A drone's flat body has a floor and a roof plate, 30 mm apart. This part closes the gap at the nose, and again at the tail.

Datum: the body's centre on the floor's upper face; y points aft, z up.
- The floor's edge is an arc from (-135, 172) through (0, 214) to (135, 172). The roof's edge has the same ends but passes through (0, 230).
- At each end stands a block 44 mm wide, centred on a line at 45 degrees through the datum. The part closes up to its flank.
- Two round standoffs, 6 mm across, run from plate to plate at (±60, 197). They are in place before this part goes on, from above.
- It keeps out spray and fingers and carries no flight load.
- No screws of its own, please: the roof is taken off for service.
- 240 a year, without moulds.

The two edges have different curves, so the wall must lean 16 mm at the middle and not at all at its ends. Bent sheet would need forming for that. Laser-sintered PA12 takes the shape as it is, without a tool.

The wall is 2 mm thick measured level, which leaves 1.8 mm square to its face at the middle, where it leans most. Its outer face lies 1.4 to 2.1 mm inside the plate edges, which shelter it. It is 29.6 mm high, so that the roof closes on the standoffs and not on the nylon. Sintering holds about ±0.3 mm: a wall of 29.8 mm could come out at 30.1 mm and keep the roof 0.1 mm off the standoffs, while this one reaches 29.9 mm at most. That leaves a gap of 0.1 to 0.7 mm under the roof, behind its overhanging edge. Its ends stop 0.4 mm short of the blocks.

Two eyes, 10 mm across with 6.4 mm holes, slip over the standoffs and hold the wall without screws. Because the wall leans away from the upright standoffs, a 2 mm web joins each eye to it and grows deeper toward the roof.

CAD program (build123d, mm):

```python
"""End wall."""

import math
from build123d import *

GAP = 30
TOP_NOSE = 230
BOTTOM_NOSE = 214
LOBE_R = 217.5
WALL, WALL_INSET, WALL_PLAY, EYE_D = 2, 1.5, 0.2, 10
STANDOFF_D = 6
END_POST = (60, 197)
ROOT_W = 44


def turned(point, angle, about=(0, 0)):
    """A point of a plane, turned anticlockwise and then shifted."""
    c, s = math.cos(math.radians(angle)), math.sin(math.radians(angle))
    return about[0] + point[0] * c - point[1] * s, about[1] + point[0] * s + point[1] * c


def end_band(nose, z, start, end):
    """A strip along the bow between two insets, ending at the root blocks."""
    (ax, ay), (bx, by) = [turned((LOBE_R - inset, ROOT_W / 2 + 2 * WALL_PLAY), 45) for inset in (start, end)]
    with BuildSketch() as sketch:
        with BuildLine():
            ThreePointArc((ax, ay), (0, nose - start), (-ax, ay))
            Line((-ax, ay), (-bx, by))
            ThreePointArc((-bx, by), (0, nose - end), (bx, by))
            Line((bx, by), (ax, ay))
        make_face()
    return Plane.XY.offset(z) * sketch.sketch


band = end_band
bottom = BOTTOM_NOSE
top = TOP_NOSE
posts = [(a * END_POST[0], END_POST[1]) for a in (1, -1)]
heading = 90

height = GAP - 2 * WALL_PLAY  # sintered to about 0.3 mm, it must still stay below the standoffs' tops
with BuildPart() as part:
    with BuildSketch():
        with Locations(*posts):
            Circle(EYE_D / 2)
            Rectangle(20, WALL, heading, align=(Align.MIN, Align.CENTER))
    extrude(amount=height)
    loft([band(bottom, 0, WALL_INSET + WALL / 2, 30), band(top, height, WALL_INSET + WALL / 2, 30)], ruled=True, mode=Mode.INTERSECT)
    loft([band(bottom, 0, WALL_INSET, WALL_INSET + WALL), band(top, height, WALL_INSET, WALL_INSET + WALL)], ruled=True)
    with Locations(*posts):
        Hole(STANDOFF_D / 2 + WALL_PLAY)

result = part.part
```
